Outer skin of a wafer pod's door; staff must see the latches through it. Datum: centre of its face, depths going back, mm.
- Casing opening 359 x 301, corners 10. Bosses end at 6.7 deep: 5.1 pilots at (±161,±131), (±161,±42), (±114,±126), 4.1 at (±104,±45). The screws' heads are 14 across and 3.7 high in the first, 9.1 across and 4 high in the second. Dowels, 4.5 across, at (±143,137), one flattened, reach up to 3.8 deep. The casing's middle rises to 8 deep within 42 of the upright centre line and slopes away to 21 deep at 88 from it.
- Load port: T keys that need upright slots of 14 x 5.3 at (±129,0); they turn and hold the door from behind this skin. Pins of 9, 11 long, at (70,105) and (-70,-105), with vacuum cups on 52 mm pads round them.
- Latches to keep in place: bars 3 thick, centred 7 deep, running up and down from each key, 13 wide from 21 to 39 off it and 10 wide at 70 and 92; claw axles of 4, centred 7.5 deep, at (±129,±147). A cam turns about each key, its hub, 24.5 across, up to 3.2 deep and its disc up to 9 deep.
Washed at 70 °C. 20,000 a year.

Clear PC, injection moulded in a polished cavity, shows the latches and gives the cups a smooth face. The plate is 3 mm thick, with a gap of 0.4 mm to the casing all round.

The port's pins would break the cups' vacuum through an open hole, so both holes are blind: 11.5 mm deep with a 2 mm floor. One is round, 9.5 mm. The other is a slot, 4 mm longer along the line between them, so the pins locate the door without jamming. Both mouths are chamfered by 1.5 mm. The key slots have a chamfer on each side, since the key must also find its way out.

The back does the guiding. Low bridges stay 0.2 mm over the bars and keepers 0.2 mm over the axles. Ribs 13.2 mm apart hold each bar's head straight. Sunk seats put the screw heads below the face, and slots through the plate let wash water out.

CAD program (build123d, mm):

```python
"""Door cover."""

from functools import cache
from math import atan2, degrees, radians, tan
from build123d import *

DOOR_W, DOOR_H, DOOR_R = 365, 307, 13
KEY_X, KEY_L, KEY_W = 129, 14, 5.3  # the slot for the port's T key
REGISTER, REGISTER_D, REGISTER_DEPTH, PAD_D = (70, 105), 9.3, 11.5, 52
REGISTER_FLOOR, REGISTER_LEAD, KEY_LEAD = 2, 1.5, 0.7
WALL, RIB, DRAFT, LONG_DRAFT, PLAY = 3, 2.2, 1, 0.6, 0.2
CLEAR_D = 5.3
SINK_D = 11
COVER_CLEAR_D = 6.5
COVER_HEAD_D = 14
SINK_Z = -4.1
CUP_Z = -6.7
COVER_IN = WALL + 0.4
RING_D, RING_Z, DOWELS = 4.6, -5.8, [(-143, 137), (143, 137)]
COVER_SCREWS = [(s * x, t * y) for s in (-1, 1) for t in (-1, 1) for x, y in ((161, 131), (161, 42), (114, 126))]
INNER_SCREWS = [(s * 104, t * 45) for s in (-1, 1) for t in (-1, 1)]
DRAINS = [(-47, 39, 34, 10, -40), (52, 40, 26, 7, 33), (0, 28, 17, 7, 90), (0, -12, 17, 7, 90), (0, -62, 30, 9, 90),
          (0, -100, 25, 7, 90), (-38, -23, 28, 6, 33), (42, -17, 22, 6, -33)]  # x, y, length, width, angle
EDGE_DRAINS = [(s * 31, t * 135, 40, 3, 0) for s in (-1, 1) for t in (-1, 1)]
BAR_Z = -7
GUIDES = (70, 92)
HEAD_W, HEAD_GUIDE = 13, (21, 39)  # the cover guides a bar's head beside its pin
PIVOT_Y = 147
PIVOT_Z = -7.5
AXLE_D = 4
CHEEK_X = 6.5
KEYS = [Pos(x, 0) for x in (-KEY_X, KEY_X)]
LATCHES = [key * Rot(0, 0, turn) for key in KEYS for turn in (0, 180)]
REGISTERS = [(Pos(s * REGISTER[0], s * REGISTER[1]) * Rot(0, 0, degrees(atan2(*REGISTER[::-1]))), length) for s, length in ((1, 0), (-1, 4))]
DOWN = Rot(180, 0, 0)


def slope(angle):
    return tan(radians(angle))


def post(d, height, taper=DRAFT):
    """A round boss or core pin, d across at its foot."""
    return Solid.make_cone(d / 2, d / 2 - height * slope(taper), height)


def block(width, length, radius, height, taper=DRAFT):
    """A drafted block with round corners, width by length at its foot."""
    with BuildPart() as part:
        with BuildSketch():
            RectangleRounded(width, length, radius) if radius else Rectangle(width, length)
        extrude(amount=height)
        draft(part.faces().sort_by(Axis.Z)[1:-1], Plane.XY, taper)
    return part.part


def door_outline(inset):
    return DOOR_W - 2 * inset, DOOR_H - 2 * inset, DOOR_R - inset


def cover_slots(margin=0):
    """The slots for the port's keys, as far as their rear chamfers, and the drains."""
    slots = [(x, 0, KEY_L + PLAY / 2, KEY_W + PLAY / 2, 90, 0, WALL - KEY_LEAD) for x in (-KEY_X, KEY_X)]
    slots += [(*drain, drain[3] / 2 - 0.2, depth) for drains, depth in ((DRAINS, -RING_Z), (EDGE_DRAINS, WALL)) for drain in drains]
    return [Pos(x, y) * Rot(0, 0, angle) * DOWN * block(length + margin, width + margin, radius, depth)
            for x, y, length, width, angle, radius, depth in slots]


@cache
def make_door_cover():
    with BuildPart() as cover:
        add(DOWN * block(*door_outline(COVER_IN), WALL + 3))
        with Locations((0, 0, -WALL)):
            add(DOWN * block(*door_outline(COVER_IN + RIB), 4, -DRAFT), mode=Mode.SUBTRACT)
            with Locations(*[at * Pos(0, PIVOT_Y) * DOWN for at in LATCHES]):
                add(block(2 * CHEEK_X + 8, 12, 0, 4, -DRAFT), mode=Mode.SUBTRACT)
                with GridLocations(2 * CHEEK_X, 0, 2, 1):  # keepers over the claw's axle
                    add(block(2.4, AXLE_D - 0.6, 0, -WALL - PIVOT_Z - AXLE_D / 2 - PLAY))
            with Locations(*[at * Pos(0, y) * DOWN for at in LATCHES for y in GUIDES]):  # bridges over the bars
                add(block(30, 2.4, 0, -WALL - BAR_Z - WALL / 2 - PLAY))
            with Locations(*[at * Pos(0, sum(HEAD_GUIDE) / 2) * DOWN for at in LATCHES]), GridLocations(HEAD_W + RIB + PLAY, 0, 2, 1):
                add(block(RIB, HEAD_GUIDE[1] - HEAD_GUIDE[0], 0.8, -WALL - BAR_Z + WALL / 2))
        with BuildSketch(Plane.XY.offset(-WALL)):
            for x, y, length, width, angle in DRAINS:
                with Locations((x, y)):
                    SlotOverall(length + 3.5, width + 3.5, rotation=angle)
            with Locations((88, -110), (85, 135), *DOWELS):
                Circle(4)
                Circle(RING_D / 2, mode=Mode.SUBTRACT)
        extrude(amount=RING_Z + WALL)
        with BuildSketch(), Locations(*[at for at, _ in REGISTERS]):  # fine rings round the pads for the vacuum cups
            Circle(PAD_D / 2)
            Circle(PAD_D / 2 - 1.2, mode=Mode.SUBTRACT)
        extrude(amount=-0.25, mode=Mode.SUBTRACT)
        for spots, sink, hole in ((COVER_SCREWS, COVER_HEAD_D + 1.5, COVER_CLEAR_D), (INNER_SCREWS, SINK_D, CLEAR_D)):
            with Locations(*[Pos(x, y) * DOWN for x, y in spots]):
                add(post(sink + 4.5, -CUP_Z))
                add(post(sink, -SINK_Z), mode=Mode.SUBTRACT)
                Cylinder(hole / 2, -2 * CUP_Z, mode=Mode.SUBTRACT)
        for at, length in REGISTERS:  # a hole and a slot for the port's pins, both blind, so that its cups hold a vacuum
            bore, mouth = REGISTER_D + PLAY, REGISTER_D + PLAY + 2 * REGISTER_LEAD
            boss = block(bore + 5 + length, bore + 5, bore / 2 + 2.4, REGISTER_DEPTH + REGISTER_FLOOR)
            with Locations(at * DOWN):
                add(boss.chamfer(1.2, None, boss.edges().group_by(Axis.Z)[-1]))
                add(block(bore + length, bore, bore / 2 - 0.05, REGISTER_DEPTH, LONG_DRAFT), mode=Mode.SUBTRACT)
                add(block(mouth + length, mouth, mouth / 2 - 0.05, REGISTER_LEAD + 0.5, 45), mode=Mode.SUBTRACT)
        add(cover_slots(), mode=Mode.SUBTRACT)
        with Locations(*KEYS), Locations(DOWN, Pos(0, 0, -WALL)):  # chamfers lead the key in and out
            add(block(KEY_W + PLAY / 2 + 2 * KEY_LEAD, KEY_L + PLAY / 2 + 2 * KEY_LEAD, 0, KEY_LEAD + 0.2, 45), mode=Mode.SUBTRACT)
        add(Pos(0, WALL - DOOR_H / 2) * DOWN * block(18, 12, 2, -CUP_Z, -DRAFT), mode=Mode.SUBTRACT)
    return cover.part


result = make_door_cover()
```
